- Upright cross plate inside a rock breaker's base, one on each side of the middle. With the arm swung out, it takes the upper kingpin's side pull down to the floor.
- Heights count from the plinth, distances sideways from the middle.
- Floor plate's top at 65, top plate's underside at 983. Ribs run fore and aft, their outer faces at 97.5, from 65 to 365 and from 683 to 983.
- The base's flank slants: its inner face is at 541 at the plate's front and moves outward by 0.46 per mm toward the rear.
- A swing cylinder, 150 round, passes through at 500 high, its axis moving between 129 and 256. At the plate its fittings stand up to 135 outward and 118 up from the axis. A hose elbow farther back, up to 152 outward and 149 up, passes only while the cylinder is put in, and the axis can then be held nearer the middle.
- Side pull: about 180 kN a plate, near the top.
- 120 a year.

The cylinder has to go through the very plate that should carry the load, so the opening's shape is the design. It is a slot 300 high, centred at 550, open toward the middle and ending in a half circle 420 out. Between its end and the flank 121 remains.

That strip works like a short post, bent most away from its middle. The round end lets it widen just there: 100 above the slot's centre it is 160 wide and carries 180 kN × 0.1 m = 18 kN m, or 170 MPa in 25 mm S355. That is without help from the flank. A square-ended slot would keep it at 121 up to the corners, where the stress would be about 440 MPa.

Elsewhere the plate fills its frame, 444 wide and 918 high. Its outer edge is cut square: against the slanting flank that leaves a weld groove, so no bevel is needed. Laser cutting gives the whole outline.

CAD program (CadQuery, mm):

```python
"""Base web. Between the ribs and a flank; its square edge and the slanting flank form the groove for their weld."""

import cadquery as cq
from math import asin, atan2, cos, degrees, hypot, radians, sin, tan

ORIGIN = (0, 0)
SOLE_T = 40
BASE_T = 25
NOSE_X, NOSE_HALF, NOSE_T = 230, 430, 30
DRUM_X, DRUM_R, DRUM_T = 1040, 715, 12  # the plates inside are ground to suit its roll, with a root gap of up to 1.6; drawn touching
BASE_FLOOR, BASE_TOP, TOP_T = SOLE_T + BASE_T, 995, 12
RIB_Y = 90
RIB_T = 15
BASE_WEB_X, BASE_WEB_T = 535, 25  # the plate's front, counted rearward from the swing axis, and its thickness; a web on each side carries the upper kingpin's side pull down to the floor
RAM_WAY, RAM_WAY_Z = (840, 300), 550  # between the webs: the swing cylinders pass it with their elbows on


def polar(r, angle, about=ORIGIN):
    return about[0] + r * cos(radians(angle)), about[1] + r * sin(radians(angle))


def heading(a, b):
    return degrees(atan2(b[1] - a[1], b[0] - a[0]))


def apart(a, b):
    return hypot(b[0] - a[0], b[1] - a[1])


NOSE_BACK = NOSE_X + NOSE_T
FLANK_CORNER = (NOSE_BACK, -NOSE_HALF + 2)
FLANK_WAY = heading(FLANK_CORNER, (DRUM_X, 0)) - degrees(asin(DRUM_R / apart(FLANK_CORNER, (DRUM_X, 0))))
FLANK_FROM = polar(DRUM_T, FLANK_WAY + 90, FLANK_CORNER)  # the same on its inner face

inner, outer = RIB_Y + RIB_T / 2, round((FLANK_FROM[0] - BASE_WEB_X) * tan(radians(FLANK_WAY)) - FLANK_FROM[1], 1)

ram_way = cq.Workplane("XY").center(0, RAM_WAY_Z).slot2D(*RAM_WAY).extrude(BASE_WEB_T)

result = (
    cq.Workplane("XY")
    .moveTo(inner, BASE_FLOOR)
    .lineTo(outer, BASE_FLOOR)
    .lineTo(outer, BASE_TOP - TOP_T)
    .lineTo(inner, BASE_TOP - TOP_T)
    .close()
    .extrude(BASE_WEB_T)
    .cut(ram_way)
)
```
